A lens ball of about 75 g tilts through 60 degrees inside a helmet. One side is driven; this part is the free pivot on the other side, and the ball's wiring must come through it. Datum: ball's centre, z outward along the tilt axis; mm.

1. The ball's two halves close round the part from front and rear. They leave a gap from z 24.4 to 26.2, open outward within radius 17.8 and closed by the ball's wall at radius 19.7. Each half has a key 1.8 wide, pointing at the axis.
2. The helmet offers a plain ABS plate from z 28.3 to 29.8, with a hole of 11.7.
3. The wiring is eleven wires of 0.8. Nine of them run through the pivot in a sleeve of 3.6, which ends just inside it; from there to the inner plug all are bare. The sleeve turns sharply to the rear just outside the helmet's plate.
4. Its inner plug is already in the ball's board when this part goes on, and its other end carries plugs up to 11 wide.
5. It runs dry, indoors, for 100,000 cameras a year.

With the inner plug already in place, a closed pivot would have to be threaded over the outer plugs and the whole length of the wiring. The pivot is therefore slit from its bore to its rear edge. The slit is 1.95 mm wide at its narrowest, so the bare wires beside the inner plug slip in sideways, two abreast. The sleeve is too thick for the slit, so the pivot is then slid outward over its end, and the ball's rear key closes the slit's outer end.

A disc of 19.3 mm radius and 1.5 mm thickness lies in the ball's gap and laps the opening by 1.5 mm. Notches front and rear take the keys, so it turns with the ball without screws.

The journal is 11.4 mm outside and 8.4 mm inside, which leaves a 1.5 mm wall and 0.15 mm of play all round. A shoulder at z 28.1 keeps 0.2 mm of end play.

The outer mouth has a 0.9 mm radius where the wires bend, but the slit breaks it at the rear, the side to which they turn. It is cut 2.6 mm wide there, so the 3.6 mm sleeve lies across its two edges, and sharp ones would chafe it as the ball tilts. They are therefore rounded by 0.5 mm, over the mouth and on down the bore. I mould it in acetal, which slides on ABS without grease, and the load is under 1 N.

CAD program (build123d, mm):

```python
"""Trunnion cheek."""

from functools import cache
from itertools import pairwise
from math import radians, tan
from build123d import *

DRAFT = 0.7  # degrees, where rib() is given no other; the slit has 3
PILLOW_X = 28.3
CHEEK_X, CHEEK_T, CHEEK_R, CHEEK_LAP, CHEEK_KEY = 24.6, 1.5, 19.3, 1.5, 1.8
TRUNNION, TRUNNION_BORE, TRUNNION_FLARE, PIVOT_END, END_PLAY = 11.4, 8.4, 0.9, 30.8, 0.2
SLIT_ROUND = 0.5  # on the slit's edges, over which the sleeve bends
X = Vector(1, 0, 0)
Z = Vector(0, 0, 1)


def outline(points):
    """A closed sketch. A point of four numbers is an arc through the first two to the last two; an odd number after these is the radius of its corner."""
    corners = [point[:len(point) // 2 * 2] for point in points]
    with BuildSketch() as sketch:
        with BuildLine():
            for a, b in pairwise([*corners, corners[0]]):
                ThreePointArc(a[-2:], b[:2], b[2:]) if len(b) == 4 else Line(a[-2:], b)
        make_face()
        for *_, x, y, radius in (point for point in points if len(point) % 2):
            fillet(sketch.vertices().sort_by_distance((x, y, 0))[0], radius)
    return sketch.sketch


def turned(points, way=Z, at=(0, 0, 0)):
    """An outline of (radius, height) revolved about an axis."""
    out = X if abs(way.X) < 0.5 else Z
    with BuildPart() as body:
        with BuildSketch(Plane(at, x_dir=out, z_dir=out.cross(way))):
            add(outline(points))
        revolve(axis=Axis(at, way))
    return body.part


def rib(at, way, w, h, length, draft=DRAFT):
    """A rib or notch of w (along x) by h at its tip, which widens along the way."""
    grow = 2 * length * tan(radians(draft))
    with BuildPart() as body:
        with BuildSketch(Plane(Vector(at) + way * length, x_dir=X, z_dir=-way)):
            Rectangle(w + grow, h + grow)
        extrude(amount=length, taper=draft)
    return body.part


def cheek_disc():
    with BuildPart() as disc:
        with BuildSketch(Plane.XY.offset(CHEEK_X)):
            Circle(CHEEK_R)
            with GridLocations(1, 2 * CHEEK_R, 1, 2):
                Rectangle(CHEEK_KEY + 0.15, 2 * CHEEK_LAP, mode=Mode.SUBTRACT)
        extrude(amount=CHEEK_T)
    return disc.part


def trunnion_slit():
    """Open to the rear: the harness's flat end slips in sideways, and the ball's key closes it."""
    return rib((0, CHEEK_R / 2 + 1, CHEEK_X), Z, CHEEK_KEY + 0.15, CHEEK_R, PIVOT_END - CHEEK_X, 3)


@cache
def make_trunnion_cheek():
    """The idle pivot, hollow for the harness and rounded where that bends"""
    face, r, bore, shoulder = CHEEK_X + CHEEK_T, TRUNNION / 2, TRUNNION_BORE / 2, PILLOW_X - END_PLAY
    with BuildPart() as cheek:
        add(cheek_disc())
        add(turned([(0, face), (r + 1.2, face), (r + 1.1, shoulder), (r, shoulder), (r, PIVOT_END), (0, PIVOT_END)]))
        add(turned([(0, CHEEK_X), (bore + 0.8, CHEEK_X), (bore + 0.1, CHEEK_X + 0.8), (bore, PIVOT_END), (0, PIVOT_END)]), mode=Mode.SUBTRACT)
        fillet(cheek.edges().group_by(Axis.Z)[-1].sort_by(SortBy.RADIUS)[0], TRUNNION_FLARE)
        add(trunnion_slit(), mode=Mode.SUBTRACT)
        slit_edges = [edge for edge in cheek.edges() if edge.center().Z > PIVOT_END - TRUNNION_FLARE and edge.center().Y > 0 and abs(edge.center().X) < CHEEK_KEY]
        fillet(slit_edges, SLIT_ROUND)  # runs on down the bore
        add(turned([(r - 1, PIVOT_END + 0.7), (r + 0.7, PIVOT_END - 1), (r + 0.7, PIVOT_END + 0.7)]), mode=Mode.SUBTRACT)  # the journal's chamfer of 0.3, clear of the rounding until now
    return cheek.part


result = make_trunnion_cheek()
```
